A mower's deck is raised by levers that each turn 60 degrees on a 16 mm frame pin, in a flanged bush of 20 mm outside diameter. From that pivot, with the deck low, a 10 mm pin in the tie bar lies 100 mm away, 69 degrees above the horizontal toward the rear, and the M10 bolt of a hanging link lies 120 mm away, 77 degrees below it toward the rear; the tie bar is a square tube, 21 mm inside, which the lever enters by a 7 mm slot, its pin on the tube's middle. The link hangs beside the lever, on the side toward the frame, its middle 8.5 mm from the lever's own. The tie bar's pin and the link's bolt each carry up to 1,400 N, in mud, and four a machine make 1,200 a year.

All three holes lie in one plane, so a flat lever does the job: 6 mm S355 plate, which enters the 7 mm slot with room for paint. It is laser-cut, with the bush's hole left undersize and then reamed to 20 mm.

The tie bar decides the upper end. A 10 mm radius round the pin makes it 20 mm wide, and it turns inside the 21 mm tube with 0.5 mm to spare. The lower end is free and has a 15 mm radius.

Both arms widen to a 52 mm boss at the pivot, where the bending is greatest. There 1,400 N at 120 mm makes 168 N m on the 2.55 cm³ left beside the bush, or 66 MPa. The link pulls 8.5 mm to one side, which also bends the plate sideways with up to 12 N m; on the 0.19 cm³ that it has there in that direction, this adds 62 MPa. Even with both at their full value, 128 MPa, S355 keeps a reserve of 2.8 for a deck that catches on a stump.

The model, in CadQuery:

```python
"""Crank."""

from math import acos, atan2, cos, degrees, dist, radians, sin
import cadquery as cq


def polar(r, angle, about=(0, 0)):
    return about[0] + r * cos(radians(angle)), about[1] + r * sin(radians(angle))


TIE_PIN_D = 10
CRANK_T = 6
CRANK_BUSH_D = 20
UPPER_ARM, UPPER_ANGLE, LOWER_ARM, LOWER_ANGLE = 100, 69, 120, -77


def hull(circles):
    """The closed line drawn tight round circles (u, v, r) that are listed anticlockwise."""
    pairs = list(zip(circles, circles[1:] + circles[:1]))
    leaves = [degrees(atan2(b[1] - a[1], b[0] - a[0]) - acos((a[2] - b[2]) / dist(a[:2], b[:2]))) for a, b in pairs]
    outline = cq.Workplane("YZ").moveTo(*polar(circles[0][2], leaves[0], circles[0]))
    for (a, b), way, onward in zip(pairs, leaves, leaves[1:] + leaves[:1]):
        sweep = (onward - way) % 360
        outline = outline.lineTo(*polar(b[2], way, b)).threePointArc(
            polar(b[2], way + sweep / 2, b), polar(b[2], way + sweep, b)
        )
    return outline.close()


upper, lower = polar(UPPER_ARM, UPPER_ANGLE), polar(LOWER_ARM, LOWER_ANGLE)
upper_arm = hull([(0, 0, 26), (*upper, TIE_PIN_D)]).extrude(CRANK_T / 2, both=True)
lower_arm = hull([(0, 0, 26), (*lower, 15)]).extrude(CRANK_T / 2, both=True)
holes = (
    cq.Workplane("YZ")
    .circle(CRANK_BUSH_D / 2)
    .pushPoints([upper, lower])
    .circle(5.1)
    .extrude(CRANK_T, both=True)
)
crank = upper_arm.union(lower_arm).cut(holes)

result = crank
```
